This part ties a ball nut to the carriage that it drives. Build rate: 60 a year.

Take the screw's axis as datum. The nut has a 28 mm body reaching 47 mm behind its flange. The flange has six M5 clearance holes on a 38 mm circle, at 0, 45, 135, 180, 225 and 315 degrees from horizontal. The free end of the body must stay exposed, because it strikes a rubber buffer at the end of travel.

The carriage's underside is 23 mm above the axis, with four M5 screws 8 and 32 mm behind the flange, 22 mm either side. A fixed plate lies 22 mm below. On the left, seen from the flange's end with the carriage on top, a flat steel switch target sits 28 mm from the axis. Its two M3 screws are 7 mm behind the flange's face, at 5 mm below and 6 mm above the axis.

The drive pushes with 400 N, 1,200 N at peak, in both directions, in a dry covered space.

A plain block does this, milled from 6061. It is 56 mm wide, so one side lands at the switch target's 28 mm, and it reaches from 23 mm above the axis to 20 mm below. That leaves 2 mm over the fixed plate.

I make it 40 mm long. The 47 mm nut body then stands out 7 mm and meets the buffer itself. The 28 mm bore runs through and has a 0.5 mm lead-in for the nut.

The six M5 threads for the flange are 12 mm deep. At 1,200 N each screw carries 200 N. The four threads for the carriage are 22 mm from the axis, outside the bore's 14 mm radius, so they can be 10 mm deep without breaking into it. The two M3 threads for the target need only 5 mm.

CAD program (CadQuery, mm):

```python
"""Nut housing. Origin: on the screw's axis, at the middle of the block's length; the nut's flange seats at x = -20."""

import math
import cadquery as cq

PITCH = {3: 0.5, 5: 0.8}
LEAD_IN = 0.5
NUT_D = 28
NUT_HOLES = [(19 * math.cos(math.radians(a)), 19 * math.sin(math.radians(a))) for a in (-45, 0, 45, 135, 180, 225)]
HOUSING_L, HOUSING_W, HOUSING_BOTTOM, HOUSING_TOP, HOUSING_HOLES = 40, 56, -20, 23, (24, 44)
DOG_HOLES = [(-13, -5), (-13, 6)]
ORIGIN = (0, 0, 0)


def seat(mouths, d):
    """A fitting bore with its lead-in."""
    return mouths.cskHole(d, d + 2 * LEAD_IN, 90)


def tap(mouths, m, depth):
    return mouths.cboreHole(round(m - PITCH[m], 1), m, depth, depth + 2 * PITCH[m])


def make_nut_housing():
    p = cq.Workplane("XY", origin=(0, 0, HOUSING_BOTTOM)).box(
        HOUSING_L, HOUSING_W, HOUSING_TOP - HOUSING_BOTTOM, centered=(True, True, False)
    )
    p = seat(p.faces("<X").workplane(origin=ORIGIN), NUT_D)
    # seen from outside, the local x axis of this face runs along -y
    p = tap(p.faces("<X").workplane(origin=ORIGIN).pushPoints([(-y, z) for y, z in NUT_HOLES]), 5, 12)
    p = tap(p.faces(">Z").workplane(origin=ORIGIN).rarray(*HOUSING_HOLES, 2, 2), 5, 10)
    # and here along -x
    p = tap(p.faces(">Y").workplane(origin=ORIGIN).pushPoints([(-x, z) for x, z in DOG_HOLES]), 3, 5)
    return p


result = make_nut_housing()
```
